Beside a robot's 820 mm long base, a drag chain rolls out and back on the table at up to half of 1,000 mm/s, and it needs a track that keeps it in line. Measured from the base's side and the table top, the chain is 60 mm wide and runs from 7 to 67 mm out. The base has M4 threads 11 mm up, at 20, 280, 540, 778 and 798 mm from its tail; the last two also hold a socket bracket. A groove in the base's side starts 17.5 mm up and should stay visible. The chain's fixed end is held down by two M4 studs, about 468 mm from the tail, 18 and 56 mm out. The table carries the weight; the track takes only side rub and cable tugs up to 100 N. Up to 80 mm of width is free. Quantity: 300 a year.

The table already supports the chain, so a thin sheet is enough: 1.5 mm 5052-H32, which bends without cracking, laser cut, folded twice and anodised against rubbing.

The floor is 70 mm wide overall. That leaves the chain 1.5 mm at the outer lip and 5.5 mm at the base, where the bend's radius takes some of the corner and the M4 button heads on their toothed washers stand 2.7 mm out of the web, so that 2.8 mm stays free beside them. At the lip the bend's radius starts right at the chain's edge, 67 mm out: a chain that drifts outward climbs it by up to 1.5 mm before the lip stops it, with 4 mm of lip still beside it. The lip is 7 mm high, enough to guide the 30 mm high chain while cables can still be laid in from the side.

Against the base the web rises 17 mm. It takes the row of M4 screws at 11 mm and stops 0.5 mm below the groove. The inner bend radius equals the thickness, 1.5 mm.

Two 4 mm holes take pressed-in studs, so the chain's end is bolted from above with the tray already on the table. The rims of lip and web are broken by 0.3 mm, because hands and cables pass over them.

The part in CadQuery (millimetres):

```python
"""Chain tray. y from the side of the X base; the edges of its two rims are broken."""

import math
import cadquery as cq

CLEARANCE = {3: 3.4, 4: 4.5, 5: 5.5, 6: 6.6}
EDGE_BREAK = 0.3
X_LENGTH, X_WIDTH = 820, 140
LINKS = 18
LINK_PITCH = 33.5
LINK_H = 30
CHAIN_Y, CHAIN_R, CHAIN_END_X, CHAIN_LOOP_X = 107, 59, 429.5, 221
FITTING_HOLE_Y = 19
FITTING_STUD_X = 35
TRAY_W, TRAY_T, TRAY_LIP = 70, 1.5, 7
TRAY_WEB, TRAY_SCREW_Z, STUD_HOLE = 17, 11, 4
TRAY_SCREWS, ANGLE_SCREWS = ([(x, TRAY_SCREW_Z) for x in places] for places in ((20, 280, 540), (778, 798)))
CHAIN_LOW = TRAY_T + LINK_H / 2


def chain_pins():
    """The chain's pins (x, z) from the fixed end on: two straight runs and a half circle."""
    end, loop = CHAIN_END_X, CHAIN_LOOP_X

    def halve(low, high, short):
        for _ in range(40):
            middle = (low + high) / 2
            low, high = (middle, high) if short(middle) else (low, middle)
        return low

    def spot(run):
        turn = min(max((run - end + loop) / CHAIN_R, 0), math.pi)
        straight = run - end + loop - turn * CHAIN_R
        return loop - CHAIN_R * math.sin(turn) + abs(straight), CHAIN_LOW + CHAIN_R * (1 + math.cos(turn))

    runs = [0]
    for _ in range(LINKS):
        last = runs[-1]
        runs.append(halve(last, last + 2 * LINK_PITCH, lambda run: math.dist(spot(run), spot(last)) < LINK_PITCH))
    return [spot(run) for run in runs[::-1]]


PINS = chain_pins()
TRAY_STUDS = [(PINS[0][0] + FITTING_STUD_X, CHAIN_Y - X_WIDTH / 2 + y) for y in (-FITTING_HOLE_Y, FITTING_HOLE_Y)]

t, bend = TRAY_T, 2 * TRAY_T
section = [(0, 0), (TRAY_W, 0), (TRAY_W, TRAY_LIP), (TRAY_W - t, TRAY_LIP), (TRAY_W - t, t), (t, t), (t, TRAY_WEB), (0, TRAY_WEB)]
tray = cq.Workplane("YZ").polyline(section).close().extrude(X_LENGTH)
tray = tray.edges("|X").edges(">>Z[1]").fillet(t)
tray = tray.edges("|X").edges("<Z").fillet(bend)
for level in (TRAY_LIP, TRAY_WEB):
    tray = tray.edges().filter(lambda e: abs(e.Center().z - level) < 0.1).chamfer(EDGE_BREAK)

screw_holes = cq.Workplane("XZ").pushPoints(TRAY_SCREWS + ANGLE_SCREWS).circle(CLEARANCE[4] / 2).extrude(-t)
stud_holes = cq.Workplane("XY").pushPoints(TRAY_STUDS).circle(STUD_HOLE / 2).extrude(t)
tray = tray.cut(screw_holes).cut(stud_holes)

result = tray
```
